- Job: clamps a hand sprayer onto a glass bottle, and is unscrewed for every refill, often with wet fingers.
- Datum: the glass rim, heights along the neck.
- Glass thread: 27.4 mm over the crests, 25 mm at the root, pitch 4.23 mm, right-hand, two turns, from 10.9 to 2.4 mm below the rim. A 39.4 mm glass flange has its top 17.6 mm below the rim.
- Sprayer: a 25.2 mm flange must be pulled down until its top is 2.2 mm above the rim, which squeezes a soft seal from 1.5 to 1 mm. Above it stands a 22.4 mm column, then a 27.8 mm foot whose underside is 4.1 mm above the rim.
- It turns freely on the sprayer until tight, and must never bottom on the glass flange.
- Load: hand torque, and a full bottle of 8.3 N.
- The moulding shop has no unscrewing cores.
- 100,000 a year.

The collar needs a full-depth inside thread from a shop that can't unscrew a core. I mould it in PP with a plain bore and chase the thread afterwards, 27.8 mm at the root and 25.6 mm at the crest. That overlaps the glass by 0.9 mm a side. Left on a plain core, it would have to stretch 9% to come off. The thread runs out into a 27.9 mm relief, so the tool has room to stop.

A 1.2 mm thick shoulder with a 22.8 mm eye bears on 1.2 mm of the flange all round and clears the column by 0.2 mm. The collar is 19.9 mm high: its skirt ends 1.1 mm above the glass flange, and its top 0.7 mm below the foot. The seal alone therefore stops it.

For wet fingers it has 24 ribs, alternately long and short. They run along the mould's pull, on a slightly tapered outside.

CAD program (FreeCAD, mm):

```python
"""Collar. z = 0 is the skirt's open end, 16.5 mm below the glass rim when tight, and z points up the neck.
HEAD_Z, COLLAR_Z, RIM_Z and NECK_THREAD_Z count from the bottle's base, the collar's own heights from z = 0."""

import FreeCAD as App
import Part
from FreeCAD import Vector
from math import radians, tan

CORE_DRAFT = 0.6
FLANK = tan(radians(30))  # of both threads
RELIEF_OVER = 0.1  # the shop has no unscrewing cores, so inside threads are chased, and end in a relief this much wider
HEAD_Z = 135  # top of the sprayer's flange when tight
FINISH_T = 27.4
FINISH_S = 2.4
NECK_PITCH, NECK_TURNS, NECK_CREST_W = 4.23, 2, 1  # the glass thread, 6 to the inch
COLLAR_Z, COLLAR_H, COLLAR_R, COLLAR_TOP_R = 116.3, 19.9, 15.1, 14.9
COLLAR_EYE = 22.8
BAND_R, BAND_H, RIB_PAIRS, RIB_D, RIB_HEIGHTS = 15.55, 1.6, 12, 1.3, (10.6, 12.8)
COLLAR_ROOT, COLLAR_CREST, COLLAR_GROOVE_W, COLLAR_THREAD_AT = 27.8, 25.6, 2.2, 3  # 28/410 closure
COLLAR_RELIEF = 13, 17
CASE_T = 1.2
GASKET_SQUEEZED = 1
RIM_Z = HEAD_Z - CASE_T - GASKET_SQUEEZED
NECK_THREAD_Z = RIM_Z - FINISH_S - NECK_TURNS * NECK_PITCH
COLLAR_GROOVE_Z = NECK_THREAD_Z - COLLAR_Z + (COLLAR_GROOVE_W - NECK_CREST_W + (COLLAR_ROOT - FINISH_T) * FLANK) / 2 - 0.02  # flanks bear


def lean(length):
    """What a drafted core loses in radius over a length."""
    return length * tan(radians(CORE_DRAFT))


def closed(outline):
    """A closed wire in the XZ plane from (radius, z) corners."""
    points = [Vector(r, 0, z) for r, z in outline]
    return Part.makePolygon(points + points[:1])


def turned(*outline):
    """A solid of revolution from (radius, z) corners."""
    return Part.Face(closed(outline)).revolve(Vector(0, 0, 0), Vector(0, 0, 1), 360)


def rod(d, start, end):
    """A round bar along z."""
    return Part.makeCylinder(d / 2, end - start, Vector(0, 0, start))


def thread(root_d, crest_d, crest_w, pitch, turns, z):
    """A right-hand ridge with a crowned crest that rises from z, sunk a little into the wall that carries it."""
    crest, way = crest_d / 2, 1 if root_d > crest_d else -1
    flank = [(crest + way * depth, crest_w / 2 + depth * FLANK) for depth in (0.03, abs(root_d - crest_d) / 2 + 0.25)]
    outline = [(r, -half) for r, half in flank[::-1]] + [(crest, 0)] + flank
    path = Part.Wire(Part.makeHelix(pitch, pitch * turns, crest).Edges)
    ridge = path.makePipeShell([closed(outline)], True, True)
    return ridge.translated(Vector(0, 0, z))


def collar_moulding():
    shoulder, skirt = HEAD_Z - COLLAR_Z, COLLAR_ROOT / 2 + 0.1
    body = Part.makeCone(COLLAR_R, COLLAR_TOP_R, COLLAR_H)
    body = body.makeFillet(0.8, [e for e in body.Edges if e.BoundBox.ZMin > COLLAR_H / 2])
    additions = [Part.makeCone(BAND_R, BAND_R - 0.05, BAND_H)]
    for k, top in enumerate(RIB_HEIGHTS):
        rib = turned((0, 1), (RIB_D / 2, 1), (RIB_D / 2 - lean(top), top - 0.4), (0.25, top), (0, top))
        rib = rib.translated(Vector(-(BAND_R - RIB_D / 2 - 0.1), 0, 0))  # on the -x side, its seam is buried in the wall
        for i in range(RIB_PAIRS):
            additions.append(rib.rotated(Vector(0, 0, 0), Vector(0, 0, 1), (k + 2 * i) * 180 / RIB_PAIRS))
    collar = body.fuse(additions).removeSplitter()
    return collar.cut(
        turned((0, 0), (skirt + 0.05, 0), (skirt, COLLAR_THREAD_AT - 1), (COLLAR_CREST / 2 + lean(shoulder) / 3, COLLAR_THREAD_AT),
               (COLLAR_CREST / 2 - lean(shoulder) / 2, shoulder), (COLLAR_EYE / 2 + 0.05, shoulder), (COLLAR_EYE / 2, COLLAR_H),
               (0, COLLAR_H))
    )


start = COLLAR_GROOVE_Z - 2 * NECK_PITCH
result = (
    collar_moulding()
    .cut(rod(COLLAR_ROOT + RELIEF_OVER, *COLLAR_RELIEF))
    .cut(thread(COLLAR_CREST, COLLAR_ROOT, COLLAR_GROOVE_W, NECK_PITCH, (sum(COLLAR_RELIEF) / 2 - start) / NECK_PITCH, start))
)
Part.show(result)
```
